- Holds a robot's 12 kg battery down on its tray; two straps share the work, so 600 are needed a year.
- Datum: the tray's top face, on the battery's centre line.
- The battery is 176 wide and 170 high. The tray's end lips hold it lengthwise.
- M4 studs stand up from the tray, 101 to each side, and take lock nuts.
- Two self-adhesive foam pads, 25 × 30 and 8 thick, lie between strap and battery, 68 to each side. They should be squeezed by a quarter.
- Room: 113 to each side at the feet, where a loudspeaker stands, and 215 upward. From 65 above the tray, leads run as near as 99 to each side.
- Loads on each strap: 60 N upward in a jolt (half the battery's weight), 5 N sideways in curves.
- Dry bay, indoors. The battery is taken out for service.

A plain hat shape does the job, and 25 × 3 strip can be bent to it without a cut blank. It is then drilled and zinc plated.

Inside, it is 178 wide, which leaves 1 mm beside the battery. The inside height is 176: the 8 mm pads are pressed to 6, a quarter of their thickness, and the nuts can be tightened until the feet lie flat.

The feet reach 17 beyond the legs and have 4.5 holes for the studs. The bends have an inside radius of 3, equal to the thickness.

In a jolt each pad lifts with 30 N, about 22 from the leg's middle. That bends the top with 30 × 22 = 660 N·mm; over 37.5 mm³ this is 18 MPa, low for mild steel.

The model, in build123d:

```python
"""Battery strap."""

from functools import cache
from build123d import *

BEND_R = 2
CLEAR = {3: 3.4, 4: 4.5, 5: 5.5, 6: 6.6, 10: 11}  # ISO 273 clearance holes
BATTERY = (300, 176, 170)
STRAP_W, STRAP_T, STRAP_FOOT = 25, 3, 17
PAD_GAP = 6
UP = (0, 0, 1)
LOW = (Align.CENTER, Align.CENTER, Align.MIN)
SIDES = (-1, 1)  # right, left
CUT = Mode.SUBTRACT


def strap_screws(x, width):
    return [(x, s * (width / 2 + STRAP_T + STRAP_FOOT - 8)) for s in SIDES]


BATTERY_STRAP_W = BATTERY[1] + 2


def disc(d, low, high, at=((0, 0),), mode=Mode.ADD):
    with Locations(*[(x, y, low) for x, y in at]):
        Cylinder(d / 2, high - low, align=LOW, mode=mode)


def beside(points, gap):
    """The line that runs at gap to the left of the points."""
    points = [Vector(p) for p in points]
    normals = [Vector(UP).cross((b - a).normalized()) for a, b in zip(points, points[1:])]
    return [p + (m + n) * (gap / (1 + m.dot(n))) for p, m, n in zip(points, [normals[0], *normals], [*normals, normals[-1]])]


def folded(points, t, plane, amount, r=BEND_R, both=False, mode=Mode.ADD):
    """A strip of sheet to the left of the points, bent at each of them with the inside radius r."""
    near, far = beside(points, 0), beside(points, t)
    with BuildSketch(plane) as section:
        Polygon(*near, *far[::-1], align=None)
        for k in range(1, len(near) - 1):
            turns_left = (near[k] - near[k - 1]).cross(near[k + 1] - near[k]).Z > 0
            inside, outside = (far[k], near[k]) if turns_left else (near[k], far[k])
            fillet(section.vertices().sort_by_distance(inside)[0], r)
            fillet(section.vertices().sort_by_distance(outside)[0], r + t)
    return extrude(section.sketch, amount, dir=plane.z_dir, both=both, mode=mode)


def strap(width, height):
    """A hat-shaped strap that is screwed down over a box, on two foam pads."""
    side, foot = width / 2, width / 2 + STRAP_T + STRAP_FOOT
    with BuildPart() as hat:
        folded([(-foot, 0), (-side, 0), (-side, height), (side, height), (side, 0), (foot, 0)], STRAP_T, Plane.YZ, STRAP_W / 2, STRAP_T, both=True)
        disc(CLEAR[4], -1, STRAP_T + 1, strap_screws(0, width), CUT)
    return hat.part


BATTERY_STRAP = (BATTERY_STRAP_W, BATTERY[2] + PAD_GAP)


@cache
def make_battery_strap():
    return strap(*BATTERY_STRAP)


result = make_battery_strap()
```
